- Closes the side of a robot's elbow housing, over a motor. It comes off for motor changes.
- Datum: the elbow axis, where it meets the housing's flat rim; x forward, z up.
- Opening: x −103 to 105, z about −49 to 209, with rounded corners and a slanted lower edge.
- A foam strip in a step 6 mm wide runs round the opening and stands 1 mm proud; the cover must press it flat.
- M6 threads at (−116, −8), (−76, −54), (20, −59), (116, −60), (120, 45), (120, 150), (112, 222), (0, 223), (−110, 222), (−117, 110).
- The motor's end cap, 84 mm across at (0, 96), stands 2 mm out of the rim. Keep 15 mm clear of it, so that a knock doesn't reach the encoder.
- IP54, 0 to 45 °C, 400 a year.

A flat plate would touch the motor, so the cover has to bulge. Four hundred a year suits vacuum forming over one raised tool; the flange and holes are routed afterwards. ABS forms well and gives under a knock.

The dome rises 26 mm with a 3 mm wall. Its inside is 23 mm above the rim, which leaves 21 mm over the motor's cap. The sides lean in by 25° and the top edge has a 9 mm radius, so the sheet lifts off the tool and isn't drawn thin at a sharp corner.

The dome starts at the edge of the opening, so the foam bears on solid plastic. Outside it runs a flange about 21 mm wide with ten 6.6 mm holes. The sheet thins most at the foot of the tool, so the flange is taken as 2.5 mm, and washers spread the screws' load on it.

CAD program (CadQuery, mm):

```python
"""Elbow cover. The origin lies on the elbow axis, 185 mm inside the housing's rim: the rim is at y = -185, and the dome rises from it toward -y."""

import cadquery as cq

ABS_WALL = 3
CLEARANCE = 6.6
ELBOW_RIM = -185

ELBOW_COVER_HOLES = [(-116, -8), (-76, -54), (20, -59), (116, -60), (120, 45), (120, 150), (112, 222), (0, 223), (-110, 222), (-117, 110)]
ELBOW_COVER_FLANGE = 2.5  # the sheet thins most at the foot of the tool

ELBOW_MOUTH = [(-103, -6), (-72, -41), (105, -51), (105, 210), (-103, 210)]
ELBOW_DOME = [(-106, -4), (-70, -44), (108, -52), (108, 212), (-106, 212)]


def elbow_dome(wall):
    return (
        cq.Workplane("XZ", origin=(0, ELBOW_RIM, 0))
        .polyline(ELBOW_DOME)
        .close()
        .offset2D(-32)
        .offset2D(32 - 1.1 * wall)
        .extrude(26 - wall, taper=25)
        .faces("<Y")
        .edges()
        .fillet(9 - wall)
    )


flange = (
    cq.Workplane("XZ", origin=(0, ELBOW_RIM, 0))
    .polyline(ELBOW_MOUTH)
    .close()
    .offset2D(24)
    .extrude(ELBOW_COVER_FLANGE)
    .pushPoints(ELBOW_COVER_HOLES)
    .circle(CLEARANCE / 2)
    .cutThruAll()
)

result = flange.union(elbow_dome(0)).cut(elbow_dome(ABS_WALL))
```
